Stacked 82 mm deep, these sheets form the magnetic core and the outer wall of a servo motor. Inside turns a six-pole rotor 48.5 mm across with about 0.9 T at its surface, reversing the flux at 195 Hz. Nine coils of 31 turns of 1.0 mm wire each need two slots and are drawn in from the bore. The outside matches castings 85.9 square and must clear 10 mm washers centred at (34.8, 34.8) in all four corners. Four M4 bolts pass at (23.5, 37) and every quarter turn, and a 4 mm spring pin is pressed in at (23.5, -37). One side carries a label. A year's motors take 492,000 sheets.

Flux at 195 Hz asks for thin, low-loss sheet: M400-50A, 0.5 mm, coated on both faces. At nearly half a million a year it can only be stamped.

The 49.5 mm bore leaves 0.5 mm round the rotor. Eighteen slots take the eighteen coil sides, between parallel teeth 4.4 wide. The tooth pitch at the bore is 8.64, so a tooth carries about 0.9 x 8.64 / 4.4 = 1.8 T at most. Slots run from 25.6 to 35.5 mm radius, so 31 wires fill about 40% of each, and a 2 mm mouth lets a 1 mm wire through. Behind them 6.8 mm of iron is left at the side flats.

The corner reliefs are rounded R5.5 about the screw centres, 0.5 mm clear of the washers. Each side has a flat sunk 0.6 mm, one of which takes the label.

CAD program (build123d, mm):

```python
"""Stator lamination."""

from math import cos, radians, sin, tan
from build123d import *

M3 = 3
M4 = 4
CLEARANCE = {M3: 3.4, M4: 4.5}
BODY = 85.9
RELIEF, RELIEF_R, LOBE_R = 29.3, 5.5, 4
FLAT_W, FLAT_DEPTH, FLAT_RAMP, FLAT_R = 35, 0.6, 2.5, 2
TIE_OUT, TIE_SIDE = 37, 23.5
TIE_HOLES = [(TIE_SIDE, TIE_OUT), (-TIE_OUT, TIE_SIDE), (-TIE_SIDE, -TIE_OUT), (TIE_OUT, -TIE_SIDE)]
OTHER_LOBES = [(x, -y) for x, y in TIE_HOLES]
PIN_LOBE = OTHER_LOBES[0]
SPRING_PIN_D = 4
SHEET_T = 0.5
STATOR_BORE, SLOTS, TOOTH_W = 49.5, 18, 4.4
SLOT_ANGLE = 360 / SLOTS
SLOT_MOUTH, SLOT_TOP, SLOT_BOTTOM, SLOT_R = 2, 25.6, 35.5, 1.5
SLOT_ANGLES = [SLOT_ANGLE * (k + 0.5) for k in range(SLOTS)]


def polar(radius, angle):
    return radius * cos(radians(angle)), radius * sin(radians(angle))


def rounded_polygon(corners):
    """An outline from (x, y, radius) corners, anticlockwise."""
    with BuildSketch() as outline:
        Polygon(*[corner[:2] for corner in corners], align=None)
        for x, y, radius in corners:
            if radius:
                fillet(outline.vertices().sort_by_distance((x, y))[0], radius)
    return outline.sketch


def turned(corners, angle):
    c, s = polar(1, angle)
    return [(c * x - s * y, s * x + c * y, radius) for x, y, radius in corners]


def lobe_corners(inset=0):
    """One relieved corner of the square, between its two lobes."""
    half, relief = BODY / 2 - inset, RELIEF - inset
    return [(half, relief, LOBE_R - inset), (relief, relief, RELIEF_R + inset), (relief, half, LOBE_R - inset)]


def stack_corners():
    """The body's section with a shallow flat sunk between the lobes of each side."""
    half, floor, edge = BODY / 2, BODY / 2 - FLAT_DEPTH, FLAT_W / 2
    side = [(half, -edge - FLAT_RAMP, FLAT_R), (floor, -edge, FLAT_R), (floor, edge, FLAT_R), (half, edge + FLAT_RAMP, FLAT_R)]
    return [corner for k in range(4) for corner in turned(side + lobe_corners(), 90 * k)]


def slot_half_width(x, inset=0):
    half = radians(SLOT_ANGLE / 2)
    return x * tan(half) - (TOOTH_W / 2 + inset) / cos(half)


def slot_corners(inset=0, fold=0):
    """A slot on the X axis between two parallel teeth; fold rounds the corners under their tips."""
    top, bottom, radius = SLOT_TOP + inset, SLOT_BOTTOM - inset, SLOT_R - inset
    narrow, wide = slot_half_width(top, inset), slot_half_width(bottom, inset)
    return [(top, -narrow, fold), (bottom, -wide, radius), (bottom, wide, radius), (top, narrow, fold)]


def open_slot_corners():
    """A slot with its mouth, which runs on into the bore."""
    mouth, start = SLOT_MOUTH / 2, STATOR_BORE / 2 - 1
    corners = [(start, -mouth, 0), (SLOT_TOP, -mouth, 0), *slot_corners(), (SLOT_TOP, mouth, 0), (start, mouth, 0)]
    return [(x, y, radius or SHEET_T / 2) for x, y, radius in corners]


slot = rounded_polygon(open_slot_corners())
with BuildPart() as sheet:
    with BuildSketch():
        add(rounded_polygon(stack_corners()))
        Circle(STATOR_BORE / 2, mode=Mode.SUBTRACT)
        with PolarLocations(0, SLOTS, SLOT_ANGLES[0]):
            add(slot, mode=Mode.SUBTRACT)
        with Locations(*TIE_HOLES):
            Circle(CLEARANCE[M4] / 2, mode=Mode.SUBTRACT)
        with Locations(PIN_LOBE):
            Circle(SPRING_PIN_D / 2, mode=Mode.SUBTRACT)
    extrude(amount=SHEET_T)

result = sheet.part
```
